This is the floor and two of the sides of a mobile platform's electronics box. Separate end walls are welded on at x = ±134 mm. Datum: the underside's centre, resting on the battery tray.

- The lid's underside is at height 114, with 6 mm foam to be squeezed by a third. Outer covers begin at y = ±214.
- Four boards, centred at (±67, ±150), have M3 points on 100 × 100. One board has M3 points at x = −108, −3, 82 and y = −87, −29.
- M4 points for power units and, the last two, for the radio receiver: (−100, 80), (−24, 80), (34, 62), (96, 62), (−102, 46), (0, 46), (103, −82), (103, −34).
- Three M12 cable glands from the battery: x = 0, y = 146, 172, 198.
- An aerial with a 6.35 stud: −y side, x = 0, height 68.

Boards need 6 mm from underside to board. Splash and dust must stay out. 300 a year.

Water gets in at seams, so floor and sides are one sheet with two bends, and only the end walls leave seams to weld. I use 1.5 mm S235, laser-cut and bent; it takes a closed weld and pressed-in fasteners.

The sides stand at y = ±212, 2 mm inside the covers. Their rims end at height 110. That leaves 4 mm under the lid, which squeezes the 6 mm foam by the required third.

All fixings are cut in the flat, so the floor's pattern doesn't depend on the bends:

- 22 holes of 4.2 mm for pressed-in M3 standoffs, which set the boards' height.
- Eight of 5.4 mm for M4 clinch nuts, since 1.5 mm is too thin to tap for M4.
- Three of 12.2 mm for the glands and one of 6.5 mm for the aerial.

The model, in FreeCAD:

```python
"""Electronics box. Its underside lies at z = 207, so heights here are 207 more than from the datum."""

import FreeCAD as App
import Part
from FreeCAD import Vector

BAY_TOP = 207
BAY_FLANGE_X = 134
BOX_T, BOX_X, BOX_Y, BOX_TOP = 1.5, BAY_FLANGE_X, 212, 317
GLAND_HOLE = 12.2
GLAND_PITCH = 26
BATTERY_GLAND_Y = 172
AERIAL_AT, AERIAL_HOLE = (0, 275), 6.5
DRIVER_HOLES = (100, 100)
DRIVER_AT = [(-67, 150), (67, 150)]
CONTROL_AT = (13, 58)
CONTROL_HOLES = [(x, y) for x in (-95, -10, 95) for y in (-29, 29)]
FUSE_AT, CONTACTOR_AT, RECEIVER_AT, RESISTOR_AT = (-62, 80), (65, 62), (-103, 58), (-51, 46)
FUSE_FEET, CONTACTOR_FEET, RECEIVER_FEET, RESISTOR_FEET = 76, 62, 48, 102
CLINCH = {4: (5.4, 7.9, 2), 6: (8.7, 11, 4)}  # shank, body and height of a self-clinching nut
STANDOFF_D = 4.2


def rounded_block(x, y, bottom, top, r):
    """A block centred on the z axis, x and y being half its sizes, with its two long bottom edges rounded."""
    block = Part.makeBox(2 * x, 2 * y, top - bottom, Vector(-x, -y, bottom))
    edges = [e for e in block.Edges
             if abs(e.CenterOfMass.x) < 0.01 and abs(e.CenterOfMass.z - bottom) < 0.01]
    return block.makeFillet(r, edges)


def holes(places, d, t):
    return [Part.makeCylinder(d / 2, t + 2, Vector(x, y, BAY_TOP - 1)) for x, y in places]


def corners_of(at, size):
    return [(at[0] + u * size[0] / 2, at[1] + v * size[1] / 2) for u in (-1, 1) for v in (-1, 1)]


def feet(at, pitch):
    return [(at[0] - pitch / 2, at[1]), (at[0] + pitch / 2, at[1])]


DRIVER_POSTS = [p for at in DRIVER_AT for p in corners_of(at, DRIVER_HOLES)]
CONTROL_POSTS = [(CONTROL_AT[0] + x, CONTROL_AT[1] + y) for x, y in CONTROL_HOLES]
POWER_NUTS = feet(FUSE_AT, FUSE_FEET) + feet(CONTACTOR_AT, CONTACTOR_FEET) + feet(RESISTOR_AT, RESISTOR_FEET)
RECEIVER_NUTS = [(RECEIVER_AT[0], RECEIVER_AT[1] + way * RECEIVER_FEET / 2) for way in (-1, 1)]
BOX_POSTS = [(-x, -y) for x, y in DRIVER_POSTS + CONTROL_POSTS] + DRIVER_POSTS  # the near half's are turned about z
BOX_NUTS = [(-x, -y) for x, y in RECEIVER_NUTS] + POWER_NUTS
BATTERY_GLANDS = [(0, BATTERY_GLAND_Y + k * GLAND_PITCH) for k in (0, 1, -1)]  # plus, minus and data

# a bent sheet, open at the top and at both ends; each bend has an inner radius of BOX_T
outside = rounded_block(BOX_X, BOX_Y, BAY_TOP, BOX_TOP, 2 * BOX_T)
inside = rounded_block(BOX_X + 1, BOX_Y - BOX_T, BAY_TOP + BOX_T, BOX_TOP + 1, BOX_T)
box = outside.cut(inside)

drilled = holes(BOX_POSTS, STANDOFF_D, BOX_T)
drilled += holes(BOX_NUTS, CLINCH[4][0], BOX_T)
drilled += holes(BATTERY_GLANDS, GLAND_HOLE, BOX_T)
drilled.append(Part.makeCylinder(AERIAL_HOLE / 2, BOX_T + 2,
                                 Vector(AERIAL_AT[0], -BOX_Y - 1, AERIAL_AT[1]), Vector(0, 1, 0)))
box = box.cut(drilled)

result = box
Part.show(result)
```
